Four small pumps hang under a spraying drone's floor plate and need a common body to carry and shelter them. Datum: the plate's underside, at the middle of the pump group; x aft, y across.

The pumps lie across the aircraft, back to back in two pairs. Their axes are at x ±27.5, 89 mm down, and each foot has M4 bolts 32 mm above and below its axis. A pump is 124.5 mm long without its outlet and weighs 220 g. A cap 46 mm deep closes each end at y ±105; four 6 mm tie rods, at x ±54, 124 mm down, and x ±59, 36 mm down, draw the caps together.

The plate offers M4 holes at x −25 and 6, y ±92, and lead holes at (−2, ±75). Suction hoses, 10 mm, arrive from behind at y ±73, 57 mm down. Stay within x −76 and 73. Spray, mud, sun. 2,000 a year.

I make it a tube across the aircraft with one 3 mm wall in the middle. Both pairs of pumps bolt to that wall from opposite sides, so a single set of bolts holds them and their weight balances.

The shape suits moulding: one core enters from each end, and the middle wall is where they meet. Long cores need draft, so the side walls thin from 3.9 mm at the middle to 1.7 at the mouths, which the caps stiffen. ASA stands sunlight without paint.

A neck 57 mm long rises from the tube to the plate and runs the whole width. Its roof takes the four hanging screws and two 14 mm holes for the leads, so these enter under cover.

The middle wall has 6.3 mm holes for the tie rods. Two 20 mm holes behind let the suction hoses in with room to bend. Water will get in somewhere, so each half has a 4 mm drain in its floor.

CAD program (CadQuery, mm):

```python
"""Pump housing. x = y = 0 is the middle of the pump group, and the plate's underside lies at z = 244.
NECK, HANGER_SCREWS and PUMP_LEAD_AT give x from the middle of the aircraft; PUMP_X is subtracted where they are used."""

import math
import cadquery as cq

LEAST_DRAFT = 0.6
CLEAR = {3: 3.4, 4: 4.5, 5: 5.5, 6: 6.6}
DECK_Z = 244
PUMP_LEAD_AT = (-178, 75)
PUMP_X = -176
PUMP_Z = 155
PUMP_APART = 55
PUMP_EAR = 32
HOUSING_OUTLINE = [(-64, 107, 24), (64, 107, 24), (73, 222, 26), (-73, 222, 26)]
HOUSING_HALF = 105
HOUSING_WALL = 2
HOUSING_ROUND = 1.5
NECK = (-214, -157)
COVER_SCREWS = [(-54, 120), (54, 120), (59, 208), (-59, 208)]
HANGER_SCREWS = [(x, y) for x in (-201, -170) for y in (-92, 92)]

SIDES = (-1, 1)


def tan(degrees):
    return math.tan(math.radians(degrees))


def outline(points, inset, y):
    """The wire through corners (x, z, radius) at this y, moved inward by inset."""
    flat = [cq.Vector(x, z) for x, z, _ in points]
    wire = cq.Workplane("XZ", origin=(0, y, 0))
    for k, p in enumerate(flat):
        into = (p - flat[k - 1]).normalized()
        out = (flat[(k + 1) % len(flat)] - p).normalized()
        along = into + out
        corner = p + cq.Vector(-along.y, along.x) * (inset / (1 + into.dot(out)))
        turn = into.getAngle(out)
        r = points[k][2] - inset if points[k][2] else 0
        reach = r * math.tan(turn / 2)
        start = corner - into * reach
        wire = wire.lineTo(start.x, start.y) if k else wire.moveTo(start.x, start.y)
        if r:
            middle = corner + (out - into).normalized() * (r * (1 / math.cos(turn / 2) - 1))
            wire = wire.threePointArc(middle, corner + out * reach)
    return wire.close().val()


def tapered(points, start, length, draft, inset):
    """An extrusion of that outline from y = -start towards -y, which narrows by its draft."""
    ends = [outline(points, inset + h * tan(draft), -start - h) for h in (0, length)]
    return cq.Workplane(obj=cq.Solid.makeLoft(ends, True))


def oblong(x0, x1, z0, z1, r=0):
    return [(x, z, r) for x, z in ((x0, z0), (x1, z0), (x1, z1), (x0, z1))]


NECK_X = [x - PUMP_X for x in NECK]
NECK_OUTLINE = oblong(*NECK_X, 205, DECK_Z + 3)
BULKHEAD = 3
COVER_ROD = 6
PUMP_BOLTS = [(side * PUMP_APART / 2, PUMP_Z + k * PUMP_EAR) for side in SIDES for k in SIDES]
SUCTION_Y, SUCTION_Z = 73, 187


def inside_corner(edge):
    """The edges round the bulkhead, and the two where the neck stands on the tube."""
    c = edge.Center()
    if abs(c.y + BULKHEAD / 2) < 0.01:
        return True
    return 222 < c.z < 223 and any(abs(c.x - x) < 1 for x in NECK_X)


def housing_moulding():
    """A tube across the aircraft with a wall in its middle."""
    start, long = BULKHEAD / 2, HOUSING_HALF - BULKHEAD / 2
    above = cq.Workplane("XY", origin=(0, 0, DECK_Z)).rect(400, 400).extrude(50)
    half = (
        tapered(HOUSING_OUTLINE, 0, HOUSING_HALF, LEAST_DRAFT, -1.1)
        .union(tapered(NECK_OUTLINE, 0, HOUSING_HALF, LEAST_DRAFT, -1.1))
        .cut(above)
        .cut(tapered(HOUSING_OUTLINE, start, long + 1, -LEAST_DRAFT, HOUSING_WALL + 0.8))
        .cut(tapered(oblong(*NECK_X, 220, DECK_Z - 1, 4), start, long + 1, -LEAST_DRAFT, HOUSING_WALL + 0.8))
    )
    half = half.edges().filter(inside_corner).fillet(HOUSING_ROUND)

    cover_rods = cq.Workplane("XZ").pushPoints(COVER_SCREWS).circle((COVER_ROD + 0.3) / 2).extrude(BULKHEAD + HOUSING_ROUND)
    pump_bolts = cq.Workplane("XZ").pushPoints(PUMP_BOLTS).circle((CLEAR[4] + 0.3) / 2).extrude(BULKHEAD)
    return half.cut(cover_rods).cut(pump_bolts).mirror("XZ", union=True)


def make_pump_housing():
    deck = cq.Workplane("XY", origin=(0, 0, DECK_Z))
    hangers = deck.pushPoints([(x - PUMP_X, y) for x, y in HANGER_SCREWS]).circle((CLEAR[4] + 0.3) / 2).extrude(-6)
    leads = (
        cq.Workplane("XY", origin=(0, 0, DECK_Z))
        .pushPoints([(PUMP_LEAD_AT[0] - PUMP_X, side * PUMP_LEAD_AT[1]) for side in SIDES])
        .circle(14 / 2)
        .extrude(-28)
    )
    suction = (
        cq.Workplane("YZ", origin=(74, 0, 0))
        .pushPoints([(side * SUCTION_Y, SUCTION_Z) for side in SIDES])
        .circle(20 / 2)
        .extrude(-10)
    )
    drains = (
        cq.Workplane("XY", origin=(0, 0, HOUSING_OUTLINE[0][1] - 1))
        .pushPoints([(0, side * (HOUSING_HALF - 8)) for side in SIDES])
        .circle(4 / 2)
        .extrude(5)
    )
    return housing_moulding().cut(hangers).cut(leads).cut(suction).cut(drains)


result = make_pump_housing()
```
